- Guard on the outside of a robot's track unit, over the wheels' spokes and the rollers.
- Datum: the drive shaft's axis, and the outer face of the wheels and track; distances outward.
- Front support: a turning 15 mm journal with a 15 x 32 x 9 bearing, from 5.5 to 14.5 mm out. A 20 mm spacer leads to it from inboard; its 38 mm flange ends at 2 mm. A turning 42 mm hub face stands at 16 mm.
- Rear support: a 20 mm sleeve, 615 mm behind, that shifts 6 mm rearward and 15 forward with the track's tension. A 33 mm collar ends at 3.7 mm; a 42 mm one starts at 15.3.
- Within that shift no track tension may pass through the guard. It carries its own weight and the push of stalks and boots.
- Mud and rain.
- Number needed: 80 a year.

This guard hangs on two axles whose distance changes, so it may be fixed at one end only. I cut it by laser from 12 mm 6061 plate, 835 × 220 mm with round ends, then mill the seats.

At the front, a seat 9.5 mm deep takes the bearing and leaves a 2.5 mm lip with a 28 mm hole, which clears the spacer. At the rear, the sleeve slides in a slot 41.2 × 20.3 mm: its own 20 mm plus 21 mm of travel. So within that travel the plate never ties the axles together.

The rear collars are 11.6 mm apart. Round the slot I mill the inboard face down by 1 mm, to 11 mm, which leaves 0.3 mm of play on each side and keeps the full thickness at the bearing.

A 1.5 mm chamfer breaks the outer edge.

The height guards the spokes, which turn 3 mm behind the plate. The windows between them reach 95 mm from the axles: a plate 165 mm high would leave their outer 12.5 mm bare, where fingers can be caught and sheared, and 33.5 mm open to the track, through which they also reach the rollers. At 220 mm it covers the windows by 9 mm even with the rear wheel 6 mm rearward. It leaves a gap of 6 mm to the track, and up to 12 mm at the rear end, where only the wheel's closed rim lies behind.

For the same reason it has no holes to save weight. Five of 50 mm in the lower plate would save about 0.3 kg, but the two end ones would open onto the windows and the other three onto the rollers. Closed and 220 mm high, the plate weighs about 5.6 kg, 2 kg more than that one. It also has a price in service: mud leaves mostly inboard, and the bolt that tensions the track is reached only with both hubs and the plate off.

The part in CadQuery (millimetres):

```python
"""Outer plate. Origin: on its inboard face, 3 mm out from the wheels' outer face, and 307.5 mm behind the drive shaft's axis; x runs forward, z outward."""

import cadquery as cq

BEARINGS = {"6207": (35, 72, 17), "6206": (30, 62, 16), "6205": (25, 52, 15), "6002": (15, 32, 9), "6001": (12, 28, 8), "6000": (10, 26, 8), "6900": (10, 22, 6), "608": (8, 22, 7)}


def tight(size, by=0.02):
    """The bore that a bearing's outer ring is pressed into (N7)."""
    return BEARINGS[size][1] - by


wheelbase = 615
drive_y = wheelbase / 2
idler_y = -wheelbase / 2
plate_x, plate_t, plate_h, plate_edge = 380, 12, 220, 1.5  # closed, and so high that no finger reaches spokes or rollers
plate_relief, plate_slot = 28, 20.3  # under the hubs
land_w = 36
land_depth = 1
sleeve_d = 20
journal_x = plate_x + plate_t - 0.5 - BEARINGS["6002"][2]
tension, recoil = 6, 15  # the idler's way back to take up stretch, and forward when a stone or packed soil gets into the track

slot_at, travel = [(idler_y + (recoil - tension) / 2, 0)], tension + recoil

plate = (
    cq.Workplane("XY")
    .slot2D(wheelbase + plate_h, plate_h)
    .extrude(plate_t)
    .faces(">Z")
    .edges()
    .chamfer(plate_edge)
)

# A bore with its lead-in chamfer.
plate = (
    plate.faces(">Z")
    .workplane(origin=(drive_y, 0, plate_t))
    .cboreHole(plate_relief, tight("6002"), plate_x + plate_t - journal_x)
    .faces(">Z")
    .edges(cq.selectors.RadiusNthSelector(0))
    .chamfer(0.5)
)

slot = cq.Workplane("XY").pushPoints(slot_at).slot2D(sleeve_d + 0.2 + travel, plate_slot).extrude(plate_t)
land = cq.Workplane("XY").pushPoints(slot_at).slot2D(land_w + travel, land_w).extrude(land_depth)

result = plate.cut(slot).cut(land)
```
